A swinging arm carries a furnace lid of 190 kg, whose centre is 910 mm from the axis of a steel column. The arm's first stretch is a pair of upright steel cheeks, and this part closes it from above and ties the cheeks together.

All the edges it meets are level. From the column's axis:
- The column's end is 90 mm across.
- The cheeks are 8 mm thick. They touch the column on either side and spread at 16 degrees each from the arm's centreline, with their outer faces 53 mm from the axis.
- A cross wall between the cheeks stands from 465 to 473 mm out. The arm is 380 mm wide and 120 mm deep there.

Nuts that level the lid sit on a bridge that begins at 585 mm, and a spanner must reach them from above. The operator also pushes the arm sideways with up to 200 N. Dry shop, 30 a year.

Two cheeks alone would fold sideways when the arm is pushed. A plate across their tops, joined to the column and to the cross wall, makes them one stiff piece, and also takes the pull along the arm's upper edge.

That pull is small. Beside the column, where the plate is narrowest, the lid gives 190 x 9.81 x 0.865 = 1610 N·m. Even over no more than 120 mm of depth this is 13 kN, or about 11 MPa in a plate 8 mm thick and 155 wide. So 8 mm is chosen to match the cheeks, which makes for even welds, and mild steel S235 is ample.

The blank is flat and cut in one go. It widens with the cheeks and stands 7 to 9 mm past them, a ledge for a fillet weld from below. Round the column it ends in an arc of 62 mm radius, which leaves 17 mm for the weld there. The wide end stops flush with the cross wall at 473 mm, well short of the levelling nuts.

The model, in build123d:

```python
"""Arm top."""

from math import asin, degrees, hypot
from build123d import *

COLUMN_X = -910
COLUMN_D = 90
ARM_T = 8
ARM_HALF = 190
ARM_KNEE_X = -445
ARM_INSIDE = ARM_HALF - ARM_T
KNEE_REACH = hypot(ARM_KNEE_X - COLUMN_X, ARM_INSIDE)
CHEEK_ANGLE = degrees(asin(ARM_INSIDE / KNEE_REACH) - asin(COLUMN_D / 2 / KNEE_REACH))
ARM_CAP_R = 62


def point(az, r, side=0, z=0):
    return Vector(r, side, z).rotate(Axis.Z, az)


start = point(90 + CHEEK_ANGLE, ARM_CAP_R)
reach, half = ARM_KNEE_X + ARM_T - COLUMN_X, ARM_HALF + 10
with BuildPart() as top:
    with BuildSketch():
        with BuildLine():
            Polyline((start.X, -start.Y), (reach, -half), (reach, half), (start.X, start.Y))
            ThreePointArc((start.X, start.Y), (-ARM_CAP_R, 0), (start.X, -start.Y))
        make_face()
    extrude(amount=ARM_T)

result = top.part
```
